Two folding blades must be held on each rotor of a small drone, and this piece closes the hub over them and carries their pivots. Heights are from the top of the motor, on the rotor's axis.

The hub below is a disc 18.6 mm across. It has a central land, 3.5 x 6.7 mm, with its top at 6.7 mm. At 5.6 mm to each side is a blade seat at 3.15 mm, with a socket 3.3 mm across and 0.6 mm deep, and a 1.6 mm hole from below; a 1.4 mm screw put in there reaches up to 6.4 mm.

The blades' eyes are 7 mm across, with a 3.4 mm bore, and lie between 3.2 and 6.6 mm. They must swing freely. At 10,000 rpm each blade pulls outward with about 50 N.

When the drone is folded, the hull's wing lies 13.5 mm above each rear motor. No screws should show in the piece's top. We need 240,000 a year, for use in dry air from 0 to 40 °C.

The pull of 50 N on each pivot decides the material: nylon with 30% glass, moulded in one piece with its pins.

Each pin is 3.2 mm across, widening slightly to its root, and runs 4.15 mm down, through the blade's eye and 0.6 mm into the hub's socket. Held at both ends over 3.55 mm, it bends with 50 x 3.55 / 8 = 22 N mm. With its cored hole that is about 7 MPa, far below what this nylon bears. A pin held at its root only would see several times as much.

The screws come from below into the pins, with 3.8 mm of thread. Their holes stop 1.1 mm under the top, so the outside stays closed. The cap rests on the hub's land at 6.7 mm, which leaves the eyes 0.1 mm free above.

In plan it is an oblong of 18.6 x 7.6 mm: the hub's length, and just wider than the eyes. It is 2 mm thick, with a 0.4 mm round on its upper edge.

The part in FreeCAD (millimetres):

```python
"""Hub cap."""

import math
import FreeCAD as App
import Part
from FreeCAD import Vector

LEAN = 0.012  # peg's default draft, mm a mm; the pins and their holes take 0.009 (0.5 degrees) instead
PILOT_14 = 1.1
HUB = 18.6
BLADE_PIVOT = 5.6
EYE_BOTTOM = 3.2
BLADE_PIN = 3.2
CAP_BOTTOM, CAP_TOP, CAP_WIDTH = 6.7, 8.7, 7.6


def peg(x, y, z0, z1, d, lean=LEAN):
    """A boss or a core pin that is d across at z0 and widens toward z1; with a negative lean it narrows."""
    length = abs(z1 - z0)
    return Part.makeCone(d / 2, d / 2 + lean * length, length, Vector(x, y, z0), Vector(0, 0, z1 - z0))


def pilot(x, y, z0, z1, d):
    """A cored hole for a thread-forming screw, with its lead-in at z0."""
    way = math.copysign(1, z1 - z0)
    lead_in = Part.makeCone((d + 0.6) / 2, (d - 0.1) / 2, 0.35, Vector(x, y, z0), Vector(0, 0, way))
    return peg(x, y, z0, z1, d + 0.05, -0.009).fuse(lead_in)


def pair(*solids):
    """Features of the +x side, and their mirror images."""
    return [*solids, *(s.mirror(Vector(0, 0, 0), Vector(1, 0, 0)) for s in solids)]


foot = EYE_BOTTOM - 0.65

# Drafted slot: a tapered bar with half a cone at each end
height = CAP_TOP - CAP_BOTTOM
r0 = CAP_WIDTH / 2
r1 = r0 - height * math.tan(math.radians(2))
end_x = HUB / 2 - r0
section = Part.makePolygon([
    Vector(-end_x, -r0, CAP_BOTTOM),
    Vector(-end_x, r0, CAP_BOTTOM),
    Vector(-end_x, r1, CAP_TOP),
    Vector(-end_x, -r1, CAP_TOP),
    Vector(-end_x, -r0, CAP_BOTTOM),
])
bar = Part.Face(section).extrude(Vector(2 * end_x, 0, 0))
ends = []
for x, turn in ((end_x, -90), (-end_x, 90)):
    end = Part.makeCone(r0, r1, height, Vector(x, 0, CAP_BOTTOM), Vector(0, 0, 1), 180)
    end.rotate(Vector(x, 0, 0), Vector(0, 0, 1), turn)
    ends.append(end)
cap = bar.fuse(ends).removeSplitter()

cap = cap.makeFillet(0.4, [e for e in cap.Edges if e.CenterOfMass.z > CAP_TOP - 0.001])
cap = cap.fuse(pair(peg(BLADE_PIVOT, 0, foot, CAP_BOTTOM, BLADE_PIN, 0.009))).removeSplitter()
cap = cap.cut(pair(pilot(BLADE_PIVOT, 0, foot, CAP_TOP - 1.1, PILOT_14))).removeSplitter()

result = cap
Part.show(result)
```
